Inside a mobile robot, each battery pack slides in from the rear and must arrive in line with a plug at the front. This part carries and guides one pack.

Datum: middle of the front rib, on its top face; y runs aft.

- Pack: 160 wide, 160 high, 330 long, corners 8, mass 10.5 kg. Home, it starts at y −6.
- Two ribs, 20 wide, at y 0 and 280, each with M4 threads at x ±45.
- The pack enters through a mouth 161 wide, whose sill is 3 above the ribs. The mouth's wall begins at y 320.
- A bulkhead stands at y −10.
- The plug floats 1.2 each way, so the pack may stray no more than that sideways.
- Jolts of 3 g on stairs; side slopes. A fixed guide 1 above the pack keeps it down, and a pad on the rear hatch presses it forward.
- Dry, inside a sealed hull.

Yearly need: 120.

A shallow channel supports the pack and guides it with one piece. I cut it from 3 mm 5052-H32 and bend up both sides. The sheet's thickness brings its floor level with the sill, 3 above the ribs, so the pack slides on without a step.

Inside it is 162 wide. That gives the pack 1 mm a side, within the plug's 1.2 float. It is also wider than the 161 mouth, so an entering pack can't butt against the ends of the walls. The inner bends have a radius of 4 and clear the pack's corners of 8.

The sides rise to 40 and make the floor a beam between the ribs. At 3 g the pack weighs 309 N; over 280 mm that is 10.8 N m, or about 4 MPa at the walls' top edge.

It runs from y −8 to 316, just short of bulkhead and tail. Four countersunk M4 holes keep the screw heads out of the pack's way.

The part in build123d (millimetres):

```python
"""Pack cradle. y runs aft from the front rib's middle. It is wider than the mouth that the pack enters by, so a pack can't butt its walls."""

from math import acos, sin, tan
from build123d import *

RIB_YS = (480, 760)
RIB_W = 20
PACK_W = 160
CRADLE_T = 3
CRADLE_SCREW_X = 45
CLEAR = {3: 3.4, 4: 4.5, 5: 5.5, 6: 6.6, 8: 9, 10: 11, 12: 13.5, 16: 17.5}
SIDES = (-1, 1)
CUT = Mode.SUBTRACT


def contour(corners):
    """A flat face through corners (x, y), or (x, y, radius) where one is rounded."""
    runs = []
    for k, corner in enumerate(corners):
        here = Vector(*corner[:2])
        if len(corner) == 2:
            runs.append([here])
            continue
        back, on = ((Vector(*corners[i % len(corners)][:2]) - here).normalized() for i in (k - 1, k + 1))
        half = acos(back.dot(on)) / 2
        leg, rise = corner[2] / tan(half), corner[2] / sin(half) - corner[2]
        runs.append([here + back * leg, here + (back + on).normalized() * rise, here + on * leg])
    edges = []
    for run, following in zip(runs, runs[1:] + runs[:1]):
        if len(run) == 3:
            edges.append(Edge.make_three_point_arc(*run))
        if (run[-1] - following[0]).length > 1e-6:
            edges.append(Edge.make_line(run[-1], following[0]))
    return Face(Wire(edges))


class Contour(BaseSketchObject):
    """A polygon whose corners may be rounded."""

    def __init__(self, *corners, mode=Mode.ADD):
        super().__init__(contour(corners), mode=mode)


class Turned(BasePartObject):
    """A half section (radius, z), revolved about z."""

    def __init__(self, *corners, mode=Mode.ADD):
        super().__init__(Solid.revolve(Plane.XZ * contour(corners), 360, Axis.Z), mode=mode)


def countersunk(m, depth):
    """For a screw to ISO 10642."""
    rim, r = 1.12 * m, CLEAR[m] / 2
    Turned((0, 0), (rim, 0), (r, r - rim), (r, -depth), (0, -depth), mode=CUT)


t, half, span = CRADLE_T, PACK_W / 2 + 1, RIB_YS[1] - RIB_YS[0]
with BuildPart() as cradle:
    with BuildSketch(Plane.XZ.offset(RIB_W / 2 - 2)):
        Contour((-half - t, 40), (-half - t, 0, 4 + t), (half + t, 0, 4 + t), (half + t, 40), (half, 40), (half, t, 4), (-half, t, 4), (-half, 40))
    extrude(amount=-span - 44)
    with Locations([(s * CRADLE_SCREW_X, y, t) for s in SIDES for y in (0, span)]):
        countersunk(4, t)

result = cradle.part
```
